Forty times a year we need the plate through which one wing module of a hopping robot hangs on the robot's centre. It stands between two 0.16 mm side plates, 2.62 mm apart, which have 1.0 mm slots at heights ±1.3 from the module's axis; two decks butt against it at ±3.82 to ±3.98. Two horizontal plates from the centre, 0.16 mm thick, each end in a tab 1.6 mm wide at heights ±2.5; they are also notched into the side plates and glued there, which holds the module sideways. In the hardest landing the module and its share of the payload press down with 0.24 N, 3.6 mm outside this plate.

The landing load acts outside the plate, so it arrives as a downward force, 0.12 N a tab, and a couple: 0.24 × 3.6 = 0.86 N mm, or about 0.17 N in and out at two tabs 5 mm apart. Together they make 0.21 N a tab. That is little for a glued sheet, and the plate's main task is to place the module accurately.

Two slots, 1.8 × 0.2 mm, take the tabs with 0.1 mm at each end and room for glue on the faces. The plate itself is 2.62 × 8.1 mm of 0.16 mm carbon laminate, cut by laser, tall enough to back up both decks. Two 0.8 mm tabs a side lock it into the side plates.

The middle carries hardly anything, so a 1.6 × 3.6 mm hole takes out over a quarter of the area. It leaves 0.6 mm between the hole and each slot.

The part in build123d (millimetres):

```python
"""Back plate, drawn lying flat: its height runs along Y, and the module's axis passes through the origin along Z."""

from build123d import *

PLY = 0.16                      # airframe laminate
SLOT = 0.2
TAB = 0.8
CORNER = 0.08                   # inside corners of the hole, as the beam leaves them
FRAME_END_H = 8.1
INNER_W = 2.62
FRAME_W = INNER_W + 2 * PLY
BACK_TAB_Z = 1.3
BACK_HOLE = (1.6, 3.6)
CROSS_Z = 2.5
CROSS_TAB = 1.6

with BuildPart() as part:
    with BuildSketch():
        Rectangle(INNER_W, FRAME_END_H)
        with GridLocations(0, 2 * BACK_TAB_Z, 1, 2):
            Rectangle(FRAME_W, TAB)
        RectangleRounded(*BACK_HOLE, CORNER, mode=Mode.SUBTRACT)
        with GridLocations(0, 2 * CROSS_Z, 1, 2):                                   # tabs of the cross plates
            SlotOverall(CROSS_TAB + SLOT, SLOT, mode=Mode.SUBTRACT)
    extrude(amount=PLY)

result = part.part
```
